The operator panel on our cell needs a bracket to stand on, and people will lean on it: take 300 N at its front edge. Datum is the middle of the panel's lower back edge, against an upright plate.

That plate has M5 threads at x ±120, at heights 35 and 80. A cover, 312 mm wide inside and 195 mm from back to front, drops over the bracket; its M4 screws come in from both sides at height 15, 40 and 160 mm forward of the plate. Two triangular gussets, 85 × 85, will be added inside the back corner at x ±132. Cables enter from below through a gland with a 20 mm thread, 87.5 right of the middle and 95 forward.

Indoors, wiped daily. Ten a year.

One sheet can be floor, back and sides together, so it is laser cut from 2 mm 304 and folded, and the holes are finished in a jig.

The back rises 96 mm, enough to take both rows of M5 screws. The floor runs 190 mm forward, just inside the cover. Leaning on the panel's front edge gives 300 N × 195 mm = 58,500 N mm at the back corner. On a bare fold, 301 × 2² / 6 = 201 mm³, that is 291 N/mm² and would bend it, so the corner depends on the gussets.

In front of them the side lips take over. They are 24 mm high and bring the floor's section to about 690 mm³, where 32,400 N mm makes 47 N/mm².

The lips also hold the cover's screws. A bracket of the cover's full 312 mm would leave no play, and with both parts folded to some tenths of a millimetre the cover could jam instead of dropping on. So the bracket is 311 mm wide, which gives 0.5 mm on each side. Four 5.4 mm holes take clinch nuts M4, since 2 mm of sheet is too thin for a thread. The gland gets a plain 20.2 mm hole.

The part in CadQuery (millimetres):

```python
"""Panel chassis."""

import cadquery as cq

DEPTH = 860
SKIN = 1.5
DECK_INSET = 5
PANEL_X, PANEL_W, PANEL_D = 257.5, 315, 195
PANEL_Y = -DEPTH / 2 + DECK_INSET
GLAND_HOLE = 20.2
PANEL_GLAND = (345, -520)
BOTH = (-1, 1)
CLEAR = {3: 3.4, 4: 4.5, 5: 5.5, 6: 6.6, 8: 9, 12: 13.5}
CLINCH = {4: (5.4, 7.9, 2), 5: (6.4, 8.7, 2), 6: (8.7, 11, 4)}  # self-clinching nuts: hole, body, height

CHASSIS_T = 2
CHASSIS_LIP = 24
CHASSIS_BACK = 96
PANEL_BOLTS = [(x * 120, z) for x in BOTH for z in (35, 80)]  # from the middle of the panel's lower back edge
SHELL_BOLTS = (-40, -160)
SHELL_BOLT_Z = 15
SHELL_PLAY = 0.5  # on each side, so that the cover drops on
CHASSIS_W = PANEL_W - 2 * (SKIN + SHELL_PLAY)

t, front, edge = CHASSIS_T, 5 - PANEL_D, (CHASSIS_W - CHASSIS_T) / 2
side = CHASSIS_W / 2

# floor with a lip along each side
tray = (
    cq.Workplane("XZ", origin=(0, -(2 * t + 1), 0))
    .moveTo(-side, CHASSIS_LIP)
    .lineTo(-side, 2 * t)
    .tangentArcPoint((2 * t, -2 * t))
    .lineTo(side - 2 * t, 0)
    .tangentArcPoint((2 * t, 2 * t))
    .lineTo(side, CHASSIS_LIP)
    .lineTo(side - t, CHASSIS_LIP)
    .lineTo(side - t, 2 * t)
    .tangentArcPoint((-t, -t))
    .lineTo(-side + 2 * t, t)
    .tangentArcPoint((-t, t))
    .lineTo(-side + t, CHASSIS_LIP)
    .close()
    .extrude(-front - (2 * t + 1))
)

# upright back, bent up from the floor
back = (
    cq.Workplane("YZ")
    .moveTo(-20, 0)
    .lineTo(-2 * t, 0)
    .tangentArcPoint((2 * t, 2 * t))
    .lineTo(0, CHASSIS_BACK)
    .lineTo(-t, CHASSIS_BACK)
    .lineTo(-t, 2 * t)
    .tangentArcPoint((-t, -t))
    .lineTo(-20, t)
    .close()
    .extrude(edge - 2 * t, both=True)
)

gland_hole = (
    cq.Workplane("XY")
    .center(PANEL_GLAND[0] - PANEL_X, PANEL_GLAND[1] - PANEL_Y)
    .circle(GLAND_HOLE / 2)
    .extrude(t + 1, both=True)
)
panel_holes = (
    cq.Workplane("XZ")
    .pushPoints(PANEL_BOLTS)
    .circle(CLEAR[5] / 2)
    .extrude(t + 1, both=True)
)
# for clinch nuts, through both lips
shell_holes = (
    cq.Workplane("YZ")
    .pushPoints([(y, SHELL_BOLT_Z) for y in SHELL_BOLTS])
    .circle(CLINCH[4][0] / 2)
    .extrude(side + 1, both=True)
)

result = tray.union(back).cut(gland_hole).cut(panel_holes).cut(shell_holes)
```
